- Carries a motor's rear bearing, its brake and the spacers for its circuit boards.
- Datum: rotor axis at the body's rear face; positions are (right, up) seen from the front.
- Body: 25 bore, open to the rear; M2.5 threads at (-16, 6.5) and (16, -4.5).
- Bearing: 16 outside, from 2 ahead to 3 behind, floating on a 1 mm spring washer behind it. The shaft behind is 6.
- Brake: 24 across, face 6 behind, three M2 screws on a 20 circle, one at the top; 0.06 N m.
- Spacers: seats 4 behind, M2 studs at (±10.5, 11.8) and (±10.5, -9.8).
- Tie screws M2.5 pass at (±16, 12) and (±16, -10).
- Three 1.1 mm motor leads, already plugged, pass at (15.7, 4.3) in a soft sleeve 8.6 high and 3.6 wide.
- Housing slid over it: inside 38 x 28, corner radius 3.5, centred 1 up.
- 1,500 a year.

The rear bearing must line up with the stator bore, so the carrier centres itself in that bore with a spigot, 24.97 mm across and 3 mm long. It is milled from 6061-T6 bar. Spigot, contact face and bearing seat are cut in the same set-up, which keeps them true to each other.

The 16 mm seat is 7 mm deep from the spigot's end. Bearing and spring washer end on its floor, and a 9 mm hole lets the shaft through.

The plate is 37.6 x 27.6 mm, 0.2 mm inside the housing all round, and 4 mm thick to meet the spacers. A round boss adds 2 mm for the brake and gives its M2 screws 4.2 mm of thread.

The leads already have their plug on and can't be threaded through a hole. Their slot is therefore open to the plate's edge through a 2.5 mm gap, and they are laid in from the side. Two M2.5 screws hold the carrier to the body.

The part in build123d (millimetres):

```python
"""Bearing carrier."""

import math
from build123d import *

AXIS_Z = 15
BREAK = 0.3
PITCH = {2: 0.4, 2.5: 0.45, 3: 0.5, 4: 0.7, 5: 0.8}
CLEAR = {2: 2.3, 2.5: 2.8, 3: 3.4, 4: 4.3, 5: 5.5}
DRILL_POINT = 140
SLIP = 0.03
BODY_H = 32
MID_Z = BODY_H / 2
LEAD_SLOT_Z = 19.3
LEAD_SLOT_H = 8.6
ROOM_W, ROOM_H, ROOM_R = 38, 28, 3.5  # inside of the rear housing
ROOM_PLAY = 0.4
TIE_Y = 16
TIE_Z = 11
TIES = [(sy * TIE_Y, MID_Z + sz * TIE_Z) for sy in (-1, 1) for sz in (-1, 1)]
TAIL_BEARING = (8, 16, 5, 10.6)
STATOR_D = 25
CARRIER_T, SPIGOT_L, BOSS_H, SHAFT_HOLE = 4, 3, 2, 9
CARRIER_SCREWS = [(-TIE_Y, MID_Z + 5.5), (TIE_Y, MID_Z - 5.5)]
LEAD_Y = 15.7
LEAD_HOLE_W = 3.6
LEAD_GAP = 2.5
BRAKE_D = 24
BRAKE_PCD = 20
BRAKE_THREAD = 4.2
BRAKE_HOLES = [(BRAKE_PCD / 2 * math.cos(math.radians(a)), BRAKE_PCD / 2 * math.sin(math.radians(a))) for a in (90, 210, 330)]
POSTS = [(sy * 10.5, sz * 10.8) for sy in (-1, 1) for sz in (-1, 1)]


def outline(points):
    with BuildSketch() as sketch:
        with BuildLine():
            Polyline(*points, close=True)
        make_face()
    return sketch.sketch


def turned(points):
    """A half section of (diameter, z) points, ready to be revolved about z."""
    return Plane.XZ * outline([(d / 2, z) for d, z in points])


def point_length(d):
    return d / 2 / math.tan(math.radians(DRILL_POINT / 2))


def drilled_depth(size, thread):
    return thread + 3 * PITCH[size]


def bore(d, depth, pointed=False):
    """A hole from the origin toward -z."""
    with BuildPart() as tool:
        revolve(turned([(0, 0), (d, 0), (d, -depth), (0, -depth - pointed * point_length(d))]), Axis.Z)
    return tool.part


def tapped(size, thread, drilled=None):
    """A blind thread with the end of its core hole."""
    core, drilled = size - PITCH[size], drilled or drilled_depth(size, thread)
    with BuildPart() as tool:
        revolve(turned([(0, 0), (size, 0), (size, -thread), (core, -thread), (core, -drilled), (0, -drilled - point_length(core))]), Axis.Z)
    return tool.part


def holes(tool, outward, places):
    """Cuts the tool at each place, into the face that looks outward."""
    with Locations(*[Location(Plane(origin=place, z_dir=outward)) for place in places]):
        add(tool, mode=Mode.SUBTRACT)


with BuildPart() as carrier:
    rise, boss = MID_Z - AXIS_Z, -CARRIER_T - BOSS_H
    with BuildSketch():
        with Locations((0, rise)):
            RectangleRounded(ROOM_W - ROOM_PLAY, ROOM_H - ROOM_PLAY, ROOM_R)
    extrude(amount=-CARRIER_T)
    spigot, seat = STATOR_D - SLIP, TAIL_BEARING[1]
    revolve(turned([(0, SPIGOT_L), (spigot - 2 * BREAK, SPIGOT_L), (spigot, SPIGOT_L - BREAK), (spigot, -1), (BRAKE_D, -1), (BRAKE_D, boss), (0, boss)]), Axis.Z)
    revolve(turned([(0, SPIGOT_L), (seat + 2 * BREAK, SPIGOT_L), (seat, SPIGOT_L - BREAK), (seat, -CARRIER_T), (SHAFT_HOLE, -CARRIER_T),
                    (SHAFT_HOLE, boss), (0, boss)]), Axis.Z, mode=Mode.SUBTRACT)
    holes(bore(CLEAR[2.5], CARRIER_T), (0, 0, 1), [(y, z - AXIS_Z, 0) for y, z in TIES + CARRIER_SCREWS])
    holes(bore(2, CARRIER_T), (0, 0, 1), [(y, z + rise, 0) for y, z in POSTS])
    holes(tapped(2, BRAKE_THREAD), (0, 0, -1), [(y, z, boss) for y, z in BRAKE_HOLES])
    with BuildSketch():
        with Locations((LEAD_Y, LEAD_SLOT_Z - AXIS_Z)):
            SlotOverall(LEAD_SLOT_H, LEAD_HOLE_W, rotation=90)
            # The leads are laid in through this gap, with their plug on.
            Rectangle(ROOM_W / 2 - LEAD_Y, LEAD_GAP, align=(Align.MIN, Align.CENTER))
    extrude(amount=-CARRIER_T, mode=Mode.SUBTRACT)

result = carrier.part
```
